Design the rods on which a track's front idler slides. The idler's carrier holds two, parallel and 60 mm apart, and they run in a fixed, hard-anodised aluminium block. Four per robot, 240 a year.

Measure from the carrier's rear face. The carrier has blind bores of 20 mm, 25 mm deep. The block has through bores of 20 mm and is 50 mm thick. Its front face is 12 mm away in normal running, touches the carrier when the track is slackened, and is 19 mm away at full reach. Behind the block only 12 mm is free.

The idler's axis lies 70 mm ahead of the datum. When the robot lands on its nose, 2,700 N acts there across the rods. Mud, grit and fire water reach the sliding length. The rods must never work loose from the carrier.

Bending at the block's mouth settles the diameter. At full reach the lever is 70 + 19 = 89 mm, and two rods share 2,700 N: 2,700 × 89 / 2 / 771 = 156 MPa on 19.88 mm. C45 carries that without heat treatment.

The rod is 84 mm long: 25 mm in the carrier and 59 mm free. That leaves 40 mm in the block at full reach, twice the diameter, so it doesn't cock. With the carrier hard against the block it stands out 9 mm behind, inside the 12 mm allowed.

The seat is 20.03 mm, a 0.03 mm press in the carrier. The sliding length is 19.88 mm, loose by 0.12 mm so that two rods in two bores don't bind on small errors of spacing. Both are turned, then ground in one holding, which keeps them coaxial. Hard chrome on the sliding length resists grit and rust. Chamfers of 1 mm lead both ends in.

A fully round seat would shut air into the carrier's blind bore. Pressing the rod home would squeeze 25 mm of it into the small ring round the chamfer, at some 250 bar if none leaks: about 8 kN on the rod's end, enough to hold it off the floor or creep it back out. So a flat 0.3 mm deep along the whole 25 mm of the seat lets the air out. It runs on for 1 mm, because the sliding length's shoulder would otherwise leave its mouth only 0.06 mm open. The flat takes 8% of the seat's surface, and of its grip. It is milled before chroming, and faces sideways in the carrier, where a landing on the nose bends the rod least. After pressing, sealant fills the flat's mouth and is wiped flush, so that the block can still close up to the carrier.

The part in build123d (millimetres):

```python
"""Guide rod. z runs rearward from its seated end, which lies 25 mm ahead of the carrier's rear face."""

from math import acos, sin, tan
from build123d import *

ROD_D = 20
ROD_PLAY = 0.12
ROD_PRESS = 0.03
ROD_SEAT = 25
ROD_L = 84
VENT_DEPTH = 0.3  # a flat on the seat lets air out of the blind bore
VENT_PAST = 1  # beyond the seat, to keep the flat's mouth open


def outline(*corners):
    """A face through corners (u, v) or (u, v, radius)."""
    ends = []
    for k, corner in enumerate(corners):
        here, radius = Vector(*corner[:2]), corner[2] if len(corner) > 2 else 0
        if not radius:
            ends.append((here, None, here))
            continue
        back, on = ((Vector(*corners[(k + step) % len(corners)][:2]) - here).normalized() for step in (-1, 1))
        half = acos(back.dot(on)) / 2
        ends.append((here + back * (radius / tan(half)), here + (back + on).normalized() * (radius / sin(half) - radius), here + on * (radius / tan(half))))
    edges = []
    for (start, middle, end), following in zip(ends, ends[1:] + ends[:1]):
        if middle is not None:
            edges.append(Edge.make_three_point_arc(start, middle, end))
        if (following[0] - end).length > 1e-6:
            edges.append(Edge.make_line(end, following[0]))
    face = Face(Wire(edges))
    return face if face.normal_at().Z > 0 else -face


def half_section(*corners):
    """Half the section of a round piece, in XZ, through corners (r, z) or (r, z, chamfer)."""
    points = []
    for k, corner in enumerate(corners):
        here = Vector(*corner[:2])
        neighbours = [Vector(*corners[(k + step) % len(corners)][:2]) for step in (-1, 1)]
        points += [here + (n - here).normalized() * corner[2] for n in neighbours] if len(corner) > 2 else [here]
    return Plane.XZ * outline(*[(p.X, p.Y) for p in points])


def turned(*corners):
    with BuildPart() as part:
        revolve(half_section(*corners), Axis.Z)
    return part.part


seat, slide = (ROD_D + ROD_PRESS) / 2, (ROD_D - ROD_PLAY) / 2

blank = turned((0, 0), (seat, 0, 1), (seat, ROD_SEAT), (slide, ROD_SEAT), (slide, ROD_L, 1), (0, ROD_L))

with BuildPart() as rod:
    add(blank)
    with Locations((seat - VENT_DEPTH, 0, 0)):  # the flat is on +x, which faces sideways in the carrier
        Box(ROD_D, ROD_D, ROD_SEAT + VENT_PAST, align=(Align.MIN, Align.CENTER, Align.MIN), mode=Mode.SUBTRACT)

result = rod.part
```
